The foot of the robot's gas spring swings on a plain pin, 40 mm across and 120 long, that slides through both ears of an iron fork. Nothing yet stops the pin from wandering out of either side.

We want a keeper on the outer ear. The pin's end lies flush with a machined pad there, 54 mm wide and 94 high, centred on the pin. The iron behind the pad is 27 mm thick, and the pin has an M10 thread 23 mm deep in the middle of its end.

The spring presses across the pin with up to 39 kN. Along the pin there is only friction; allow 2 % of that, 0.8 kN, in both directions. The joint is outdoors of any cover, in dust and spatter, and fitters must be able to draw the pin with hand tools. Quantity: 1,000 a year.

The keeper must hold the pin both ways, so it is fixed to the pin as well as to the ear. A flat bar lies across the pin's end, 24 x 90 mm, upright on the pad. An M10 screw through its middle ties it to the pin, and two M8 screws 33 mm above and below go into the ear, clear of the 40 mm bore.

Pushed outward, the bar bends between the M8 screws: 800 x 66 / 4 = 13,200 N mm. At the 11 mm middle hole, 13 mm of width is left, and at 7.94 mm thick that gives 97 MPa. Mild steel stands this easily.

With the three screws out, the pin's own thread takes a puller.

It is a plain outline with three holes, so it is laser-cut from sheet, tumbled to take off the edges and painted.

CAD program (CadQuery, mm):

```python
"""Pin keeper."""

import cadquery as cq

CLEAR = {3: 3.4, 4: 4.5, 5: 5.5, 6: 6.6, 8: 9, 10: 11, 12: 13.5, 16: 17.5, 20: 22}
KEEPER_T = 7.94
KEEPER_SCREWS = [(0, -33), (0, 33)]

result = (
    cq.Workplane("XY")
    .rect(24, 90)
    .extrude(KEEPER_T)
    .edges("|Z")
    .fillet(4)
    .cut(cq.Workplane("XY").circle(CLEAR[10] / 2).extrude(KEEPER_T))
    .cut(cq.Workplane("XY").pushPoints(KEEPER_SCREWS).circle(CLEAR[8] / 2).extrude(KEEPER_T))
)
```
